Design one scoop of a sludge rotor's end bay. Two of them, half a turn apart about the rotor's axis, fill the bay between two cross plates 1,905 mm apart. The pair should also close a hollow core around the axis that clears a 120 mm shaft. The core carries a bar 100 × 15 mm on each flat, with its inner face 153 mm from the axis and its middle 42 mm toward the scoop. A wear lip, 8 mm thick, is bolted to the scoop's outside 503 mm from the axis, with eight M10 screws in a row. The tip may sweep 520 mm. The scoop must hold 105 kg of sludge at about 1 t/m³ and let it slide out again. It works in wet sludge with ammonia. 120 a year.

105 kg in 1.9 m calls for a section of about 0.055 m². An arc of 185 mm inner radius gives 0.054 m² in its half circle alone, and the flat at the lip adds to it. The arc wraps through 150 degrees with no corner, so sludge can slide out.

Rather than weld scoops to a separate box, I let the sheet run on. After the arc it folds upright 105 mm from the axis, turns over a flat top and slopes down to meet the other sheet. Each sheet thus makes half of the core, and the top is the seat for the bar.

It is 3 mm stainless 304, laser cut. The arc is rolled first and the three folds follow, because a folded core would not pass the rolls. At the mouth the last 50 mm stays flat, so that the lip lies against it. Eight 11 mm holes at 238 mm spacing take its screws.

The part in build123d (millimetres):

```python
"""End scoop."""

import math
from build123d import *

SHEET_T = 3
PLATE_T = 6
HEAVY_T = 12
BEND = 1.5  # inner radius of every fold, in thicknesses
SEAM = 0.1  # gap for the weld where the slope's end meets the other sheet
CLEAR = {5: 5.5, 6: 6.6, 8: 9, 10: 11, 12: 13.5, 14: 15.5, 16: 17.5, 20: 22}  # ISO 273 clearance holes
ROTOR_X = 5445
RIBS_X = (-3525, -1175, 1175, 3525)
SCOOP_AT, SCOOP_R, SCOOP_WRAP, SCOOP_LIP = (315, 20), 185, 150, 50  # centre, radius and wrap of a scoop, and the flat that takes the lip
CORE_Y, CORE_Z, CORE_TOP, CORE_SLOPE = 105, 151.5, 147, 40  # the same sheet folds on to form half of the core: its side, its top and that one's width
BAY_L = {"middle": RIBS_X[2] - RIBS_X[1] - PLATE_T, "end": ROTOR_X - HEAVY_T - RIBS_X[3] - PLATE_T / 2}
LIP_BOLT_Z = 45
LIP_BOLTS = 8
LIP_Y = SCOOP_AT[0] + SCOOP_R + SHEET_T


def polar(radius, angle):
    return radius * math.cos(math.radians(angle)), radius * math.sin(math.radians(angle))


def walk(start, heading, t, moves):
    """Stations (point, heading) along the middle of a sheet: a move is a flat's length, or a bend's (angle to the left, inner radius)."""
    at, legs = Vector(start), []
    for move in moves:
        if isinstance(move, tuple):
            turn, side = move[0], math.copysign(90, move[0])
            centre = at + Vector(polar(move[1] + t / 2, heading + side))
            legs.append([(centre + Vector(polar(move[1] + t / 2, heading + turn * k - side)), heading + turn * k) for k in (0, 0.5, 1)])
        else:
            legs.append([(at, heading), (at + Vector(polar(move, heading)), heading)])
        at, heading = legs[-1][-1]
    return legs


def sheet_section(start, heading, t, *moves):
    legs = walk(start, heading, t, moves)
    with BuildSketch() as section:
        with BuildLine():
            for leg in legs:
                for side in (-90, 90):
                    (ThreePointArc if len(leg) == 3 else Line)(*[at + Vector(polar(t / 2, way + side)) for at, way in leg])
            for at, way in (legs[0][0], legs[-1][-1]):
                Line(at + Vector(polar(t / 2, way - 90)), at + Vector(polar(t / 2, way + 90)))
        make_face()
    return section.sketch


def bores(plane, d, points, depth):
    """Holes in the part that is open, from the plane against its normal."""
    for point in points:
        add(Solid.make_cylinder(d / 2, depth, Plane(plane.from_local_coords(tuple(point)), z_dir=-plane.z_dir)), mode=Mode.SUBTRACT)


def spread(length, count):
    return [length * ((k + 0.5) / count - 0.5) for k in range(count)]


def core_corners():
    """Along the middle of one sheet: where the scoop's flank turns upright, both ends of the top, and where the slope meets the other flank."""
    foot, way = Vector(SCOOP_AT) + Vector(polar(SCOOP_R + SHEET_T / 2, -SCOOP_WRAP)), Vector(polar(1, -90 - SCOOP_WRAP))
    ridge, slope, across = Vector(CORE_Y - CORE_TOP, CORE_Z), Vector(polar(1, 180 + CORE_SLOPE)), Vector(polar(1, -SCOOP_WRAP))
    return foot, [foot + way * ((CORE_Y - foot.X) / way.X), Vector(CORE_Y, CORE_Z), ridge, ridge - slope * ((foot + ridge).dot(across) / slope.dot(across))]


def scoop_moves():
    """From the lip round the scoop, up the core's side and over its top, to end on the other sheet's flank."""
    (foot, corners), folds = core_corners(), (SCOOP_WRAP - 180, 90, CORE_SLOPE)
    skew = math.radians(sum(folds) - 90)
    setback = [0, *((BEND + 0.5) * SHEET_T * math.tan(math.radians(abs(fold) / 2)) for fold in folds), (SHEET_T / 2 * (1 + math.sin(skew)) + SEAM) / math.cos(skew)]
    flats = [(b - a).length - setback[k] - setback[k + 1] for k, (a, b) in enumerate(zip([foot, *corners], corners))]
    moves = [SCOOP_LIP, (-SCOOP_WRAP, SCOOP_R), flats[0]]
    for fold, flat in zip(folds, flats[1:]):
        moves += [(fold, BEND * SHEET_T), flat]
    return (LIP_Y - SHEET_T / 2, SCOOP_AT[1] + SCOOP_LIP), moves


length = BAY_L["end"]

start, moves = scoop_moves()
with BuildPart() as sheet:
    with BuildSketch(Plane.YZ):
        add(sheet_section(start, -90, SHEET_T, *moves))
    extrude(amount=length / 2, both=True)
    bores(Plane.XZ.offset(SHEET_T - LIP_Y), CLEAR[10], [(x, LIP_BOLT_Z) for x in spread(length, LIP_BOLTS)], SHEET_T)

result = sheet.part
```
